We need a stiffener under the 1.2 mm steel top of a desktop plotter, because a hand leaning on the page would dish the sheet. Take the datum at the stiffener's middle, on the sheet's underside, with y along it.

Two aluminium rails, 20 mm wide, cross below at y ±144. Their tops must sit exactly 1.2 mm under the sheet, and the stiffener sets that height. It carries the page's load onto them. Wheels and bolts of a moving slider pass below the sheet beyond y ±112, from 2.9 mm down.

The worst load is 50 N at mid-length, and the page should sink less than 0.5 mm there. It is joined to the sheet from below and coated with it; nothing may show on top, where a 0.5 mm mat is glued on afterwards and covers the stiffener's whole length and width. Each machine has two, so 4,000 a year.

The 1.2 mm gap over the rails sets the thickness: one layer of 1.2 mm DC01, laser-cut and folded once into an angle. The flat leg is 308 mm long, so it covers the full width of both rails and serves as their height stop.

The web is 16 mm deep but only 220 mm long. It ends at y ±110, 2 mm short of the passing wheels; only the flat leg runs on above them.

The angle alone has a second moment of about 880 mm⁴. Over 288 mm, 50 N bends it 50 × 288³ / (48 × 206,000 × 880) = 0.14 mm. The flat ends, spot-welded to the sheet, add about 0.1 mm. The long cut edges are broken by 0.2 mm so that the powder coat holds. The program leaves out four of them, each 44 mm long, on the web's side of the flat ends; these must be brushed by 0.2 mm too before coating.

CAD program (CadQuery, mm):

```python
"""Bed rib. Its flat leg lies under z = 0 and runs on over both rails; the web hangs at x = 0."""

import cadquery as cq

BED_T = 1.2  # sheet
BED_R = 1.5  # inside radius of its bends
BED_EDGE = 0.2  # brushed off the cut edges of bed and ribs
RIB_W = 14
RIB_H = 16
RIB_WEB = 220
PROFILE = 20
RAIL_Y = 144


def cut_edge(edge):
    """The long edges that the laser leaves on both faces of a folded sheet."""
    c = edge.Center()
    return edge.Length() > 4 * BED_T and abs(c.x + bend) > 0.01 and abs(c.z + bend) > 0.01


RIB_L = 2 * RAIL_Y + PROFILE

bend = BED_R + BED_T
rib = (
    cq.Workplane("XZ", origin=(0, RIB_WEB / 2, 0))
    .moveTo(-RIB_W, 0)
    .lineTo(-bend, 0)
    .tangentArcPoint((0, -bend), relative=False)
    .lineTo(0, -RIB_H)
    .lineTo(-BED_T, -RIB_H)
    .lineTo(-BED_T, -bend)
    .tangentArcPoint((-bend, -BED_T), relative=False)
    .lineTo(-RIB_W, -BED_T)
    .close()
    .extrude(RIB_WEB)
)
leg = cq.Workplane("XY", origin=(-RIB_W, 0, -BED_T)).box(
    RIB_W - bend, RIB_L, BED_T, centered=(False, True, False)
)
rib = rib.union(leg).edges().filter(cut_edge).chamfer(BED_EDGE)

result = rib
```
